Runners on a treadmill also hold on in front, and this grip gives the left hand a place between two stretches of a 38 mm steel handlebar. From the point on the cross bar where it starts, it ends on the bar's side stretch 249 mm outboard, 215 mm back and 191 mm down, and it must go round a bottle cup 122 mm across, centred 159 mm outboard, 144 mm back and 139 mm down, whose ring is welded to both. Someone may lean on it with 750 N; 2,000 are needed a year.

The hand wants a round bar and the handlebar is steel, so the grip is mild steel tube, 32 mm across with a 2 mm wall, welded at both ends.

Both ends and the cup lie nearly in one plane, tilted 41 degrees, so a single bend is enough. The tube runs back and down for about 300 mm to a corner 99 mm outboard of its start, then turns outward to the side stretch. Its axis passes about 84 mm from the cup's centre, which leaves some 7 mm beside the cup. The bend's radius of 80 mm is two and a half diameters, and both legs keep straight lengths for the bender's clamp.

Taken as a simple beam over the 380 mm between its ends, 750 N gives 71 Nm on 1,330 mm³, or 54 MPa before twist. Each end is coped with a 38 mm hole saw to fit the handlebar.

The model, in CadQuery:

```python
"""Left grip, placed as on the treadmill: x to the runner's right from the middle, y forward, z up from the floor.

The brief's datum, the grip's start on the cross bar, lies at (-120, 816, 1458).
"""

import cadquery as cq

POST_X = 368
BAR_D, GRIP_D, BAR_WALL = 38, 32, 2
SLOPE_AT, SLOPE, RAIL_SHIFT, RAIL_SPLAY = (570, 1261), 10.5, 3, 4
BAR_TOP = (816, 1458)
GRIP_TOP, GRIP_KNEE, GRIP_END, GRIP_R = 120, (219, 603, 1273), -32, 80


def slope(side):
    """Above a post: X rearward down the handrail, Y to the right."""
    tilt = cq.Location((side * POST_X, *SLOPE_AT), (1, 0, 0), SLOPE)
    return tilt * cq.Location((0, 0, 0), (0, 0, 1), -90)


def splay(side):
    """The handrail's axis within slope(side)."""
    return cq.Location((0, side * RAIL_SHIFT, 0), (0, 0, 1), side * RAIL_SPLAY)


def on_rail(side, u):
    return slope(side) * splay(side) * cq.Location((u, 0, 0))


def cope(place):
    """The cut that fits a tube's end to a bar along X of this place."""
    return cq.Workplane("YZ").circle(BAR_D / 2).extrude(30, both=True).val().moved(place)


side = -1
top = cq.Vector(side * GRIP_TOP, *BAR_TOP)
knee = cq.Vector(side * GRIP_KNEE[0], *GRIP_KNEE[1:])
rail = on_rail(side, GRIP_END)
end = cq.Vector(*rail.toTuple()[0])

path = cq.Wire.makePolygon([top, knee, end]).fillet(GRIP_R)

result = (
    cq.Workplane(cq.Plane(origin=top, normal=knee - top))
    .circle(GRIP_D / 2)
    .circle(GRIP_D / 2 - BAR_WALL)
    .sweep(path)
    .cut(cope(cq.Location(top)))
    .cut(cope(rail))
)
```
